This piece carries one side of a small tracked robot: a gearmotor and two free wheels. Measure x from its middle along the vehicle and z up from the axle line.

- Gearmotor on the inboard face at x = -66: boss 7 mm across and 2.5 mm high, two M3 threads at z = ±8.5, usable for 5 mm only.
- A 12 mm coupling turns on the motor's axis, outboard, from 4.8 mm off the motor's face.
- Middle axle: M4 screw at x = 0, z = -0.3.
- Idler axle: M4 screw at x = 66, adjustable 2 mm inward and 4 mm outward.
- Two cross members, inboard: M3 at x = ±30, z = 0 and -10.
- Customers' M3 brackets use a 15 × 10 mm grid.

A stalled track pulls the idler axle inward with 73 N, 30 mm outboard of the motor's face. The floor is 29.5 mm below the axles; keep 10 mm clear. Indoor use. We need 4,000 a year.

Everything mounts on one plane, so a flat plate does the job: aluminium 6061-T6, laser cut, then countersunk and anodised. It is 150 × 30 mm, which leaves 14.5 mm above the floor.

The motor's screws settle the thickness. A cap head 3 mm high would hit the coupling, so the heads are sunk. The 90 degree countersinks are 1.8 mm deep; 3 mm sheet leaves 1.2 mm under them, where 2 mm would leave 0.2. The 2.5 mm boss also stays below the outer face, in a 7.2 mm hole.

The track's pull bends the plate: 73 N × 28 mm on the 29 mm³ left beside three grid holes is 70 MPa, a quarter of yield.

The idler gets a 4.2 mm wide slot with 6 mm of travel. The cross members' holes fall on the bracket grid, so one pattern of mostly 3.2 mm holes serves both. Two upper grid holes are 4.2 mm.

The model, in CadQuery:

```python
"""Side plate. Lies flat, z outboard; the motor's seat is at -x."""

import cadquery as cq

PITCH = 8
LINKS = 53
TEETH = 20
M3_CLEAR, M4_CLEAR = 3.2, 4.2
AXLE_X = (LINKS - TEETH) / 4 * PITCH
SHEET_T = 3
PLATE_L, PLATE_H, PLATE_ROUND = 150, 30, 4
GRID_X, GRID_Z = 15, 10
SPARE_HOLE = (65, 11)
LARGE_HOLE_D = 4.2
SLOT_IN, SLOT_OUT = 2, 4  # the idler slides in a slot to tension the track, by more than the half pitch that one link makes
MIDDLE_Z = -0.3  # the middle wheel bears on the track's lower run
BOSS_D = 7
MOUNT_PITCH = 17
MOTOR_SCREWS = [(-AXLE_X, side * MOUNT_PITCH / 2) for side in (1, -1)]
GRID_HOLES = [(i * GRID_X, j * GRID_Z) for i in range(-3, 4) for j in (-1, 0, 1)]
PLATE_HOLES = [(x, z, LARGE_HOLE_D if abs(x) == 3 * GRID_X and z > 0 else M3_CLEAR) for x, z in GRID_HOLES if x or z]
PLATE_HOLES += [(0, MIDDLE_Z, M4_CLEAR), (*SPARE_HOLE, M3_CLEAR), (-AXLE_X, 0, BOSS_D + 0.2)]
COUNTERSINK_D = 6.8

plate = (
    cq.Workplane("XY")
    .box(PLATE_L, PLATE_H, SHEET_T, centered=(True, True, False))
    .edges("|Z")
    .fillet(PLATE_ROUND)
)
for x, z, d in PLATE_HOLES:
    plate = plate.faces(">Z").workplane(origin=(0, 0, 0)).pushPoints([(x, z)]).hole(d)
plate = (
    plate.faces(">Z")
    .workplane(origin=(0, 0, 0))
    .pushPoints([(AXLE_X + (SLOT_OUT - SLOT_IN) / 2, 0)])
    .slot2D(SLOT_IN + SLOT_OUT + M4_CLEAR, M4_CLEAR)
    .cutThruAll()
    .faces(">Z")
    .workplane(origin=(0, 0, 0))
    .pushPoints(MOTOR_SCREWS)
    .cskHole(M3_CLEAR, COUNTERSINK_D, 90)
)

result = plate
```
